The front of a camera's plastic housing needs one firm point where it bulges forward. Inside, an upright metal plate 2 mm thick stands 75.5 mm behind the housing's inner face, which is 2.5 mm thick at that place; both have a 4.5 mm hole on the same axis, square to them. The part must hold the two at that distance with an M4 x 10 screw at each end, and bear a hand's sideways push of 50 N at the housing. Sixty a year.

Distance and screws are given, so what remains is how stout the post must be and how to make it cheaply.

It is a length of bright 6061-T6 bar, faced to 75.5 mm and tapped at both ends. The bar's own surface serves as finish, so there is no other machining.

I choose 8 mm. A push of 50 N at the housing bends the post at the plate with 50 × 75.5 = 3,775 N mm. The threaded end, with its 4 mm hole, has a section modulus of 47 mm³, which gives 80 MPa, under a third of the yield strength. The end face also leaves a ring 1.75 mm wide round the 4.5 mm holes, on which plate and housing are clamped.

The threads are 9 mm deep. The screws enter by 8 mm at the plate and 7.5 mm at the housing, so neither bottoms before it clamps.

CAD program (build123d, mm):

```python
"""Brow post."""

from build123d import *

SKIN_T = 2.5
SKIN_BROW = -85
OPTICS_Y = 17
FRAME_W = 44
FRONT_T = 2
FRONT_Y = OPTICS_Y - FRAME_W / 2
POST_D = 8
PITCH = {2: 0.4, 2.5: 0.45, 3: 0.5, 4: 0.7, 5: 0.8}
CUT = Mode.SUBTRACT
UP = (0, 0, 1)
DOWN = (0, 0, -1)
ON_FLOOR = (Align.CENTER, Align.CENTER, Align.MIN)


def boss(d, starts, way, length, mode=Mode.ADD, end_d=None):
    with Locations(*[Plane(origin=start, z_dir=way).location for start in starts]):
        Cone(d / 2, end_d / 2, length, align=ON_FLOOR, mode=mode) if end_d is not None else Cylinder(d / 2, length, align=ON_FLOOR, mode=mode)


def bore(d, starts, way, depth, lead=0):
    boss(d, starts, way, depth, CUT)
    if lead:
        boss(d + 2 * lead, starts, way, lead, CUT, d)


def tapped(d, starts, way, depth):
    """A blind thread, drilled three pitches deeper."""
    bore(d, starts, way, depth)
    bore(d - PITCH[d], starts, way, depth + 3 * PITCH[d])


BROW_POST_L = FRONT_Y - FRONT_T - SKIN_BROW - SKIN_T
d = POST_D
length = BROW_POST_L
thread = 4

with BuildPart() as part:
    Cylinder(d / 2, length, align=ON_FLOOR)
    tapped(thread, [(0, 0, 0)], UP, 9)
    tapped(thread, [(0, 0, length)], DOWN, 9)

result = part.part
```
